Under each fruit tray a thin shaft winds up cords. One end is driven by a small gearmotor, the other runs in a nylon bush, and I'd like one part to hold either. The origin is the shaft's axis, x along the tray's rib and y up.

The rib is 25 mm square aluminium tube with a 2 mm wall. You have its flat outer side, from y = 14.5 to 39.5; the tray's floor starts at 39.5. The motor's face covers x = -31.5 to 14.5 and y = -16 to 16. It has M3 threads, 5 deep, at x = -25 and 8, y = ±9, and its 6 mm shaft comes out at the origin. The bush is 14 mm outside.

The cords pull 62 N in all, shared by both ends, and the motor gives 1 N m, 2 at its peak. Outdoors, rain and juice. Forty a year.

Both ends can share one hole. At 14 mm it holds the bush at one end, and at the other it lets the motor's shaft through with room to spare. Four 3.4 mm holes take the motor's screws and simply stay empty at the bush end.

The forces are small, about 31 N on each plate and twice that, 62 N, at the motor's peak, so handling and welding set the thickness. I use 4 mm 5052-H32, which welds to the aluminium rib. An M3 x 8 screw through it reaches 4 mm into the motor's 5 mm thread.

The plate is 52 square. It backs the motor's whole face and rises to y = 35, so it laps the rib's side by 20.5 and still leaves 4.5 under the tray's floor for the weld. The outline and holes are laser-cut, and the 14 mm hole is then reamed, because the bush is pressed in.

The part in build123d (millimetres):

```python
"""Winch plate. Welded to a tray rib; takes the winch's motor or its bush."""

from build123d import *

SIDES = (-1, 1)  # below, above the shaft
CLEAR = {3: 3.4, 4: 4.5, 5: 5.5, 6: 6.6, 8: 9, 10: 10.2, 12: 13}
WINCH_BUSH_OD = 14
WINCH_PLATE_T = 4
WINCH_SCREWS = [(x, 9 * s) for x in (-25, 8) for s in SIDES]


def slab(length, width, radius, start, end, middle=(0, 0), mode=Mode.ADD):
    with BuildSketch(Plane.XY.offset(start)) as sketch:
        with Locations(middle):
            RectangleRounded(length, width, radius)
    extrude(sketch.sketch, end - start, mode=mode)


def holes(points, d):
    """Through holes along z."""
    with Locations(*points):
        Cylinder(d / 2, 1000, mode=Mode.SUBTRACT)


with BuildPart() as plate:
    slab(52, 52, 4, 0, WINCH_PLATE_T, middle=(-8.5, 9))
    holes([(0, 0)], WINCH_BUSH_OD)
    holes(WINCH_SCREWS, CLEAR[3])

result = plate.part
```
